- A steel wire of 1.2 mm links a servo in a glider's pod with a tail surface. This part guides it down the boom and keeps it from buckling.
- Datum: nose tip, y aft, mm.
- The wire is straight from y 262 to y 792, bends at both points, and slides about ±5.
- Supports: a plywood wall at y 278 to 280 with a 3.3 hole; foam plugs at y 532 to 542 and y 768 to 778 with 3.1 holes. All are glued to this part.
- It is pushed in from the tail.
- Working push on the wire: about 2 N.
- Outdoors, 0 to 35 °C.
- 10,000 a year, two an aircraft.

Bare, the wire would buckle over this length at π² × 19,600 / 506² = 0.76 N, below the 2 N it must push. It needs support all the way, and extruded PVC tube gives that cheaply: it is only sawn to length, and it takes glue.

The outside is 3 mm, to fit the holes. The bore is 2 mm, which leaves the wire 0.8 mm of play, so it slides freely even if the supports are slightly out of line.

The longest bay between supports is 252 mm. Wire and tube together carry roughly π² × 29,200 / 252² = 4.5 N there, about twice the working push.

At 506 mm the tube runs from y 276 to y 782. It stands a few millimetres out of the end supports for gluing, and stops at least 8 mm short of the wire's bends, so they never reach its mouths.

The model, in FreeCAD:

```python
"""Guide tube, drawn along z from its front end, which lies at y 276 in the glider.

Only guide_line uses the glider's own axes: x left, y aft from the nose tip, z up from the ground.
"""

import FreeCAD as App
import Part
from FreeCAD import Vector

STOPPER_ROD_Z = 2.6
STOPPER_PLAY = 0.1
TUBE_D, TUBE_BORE, TUBE_FROM, TUBE_TO = 3, 2, 276, 782
ROD_X, ROD_KNEE_Y, ROD_TAIL_X, ROD_TAIL_Y, ROD_TAIL_Z = 4, 262, 6, 792, 76.5
ARM_TOP = 15
ROD_OVER_EARS = ARM_TOP + STOPPER_PLAY + STOPPER_ROD_Z
TRAY_Z = 76
ROD_Z = TRAY_Z + ROD_OVER_EARS


def guide_line(side, y):
    """The straight run of a tail rod, down the boom."""
    start, end = Vector(side * ROD_X, ROD_KNEE_Y, ROD_Z), Vector(side * ROD_TAIL_X, ROD_TAIL_Y, ROD_TAIL_Z)
    return start + (end - start) * ((y - start.y) / (end.y - start.y))


TUBE_L = round((guide_line(1, TUBE_TO) - guide_line(1, TUBE_FROM)).Length)

tube = Part.makeCylinder(TUBE_D / 2, TUBE_L).cut(Part.makeCylinder(TUBE_BORE / 2, TUBE_L))

result = tube
Part.show(result)
```
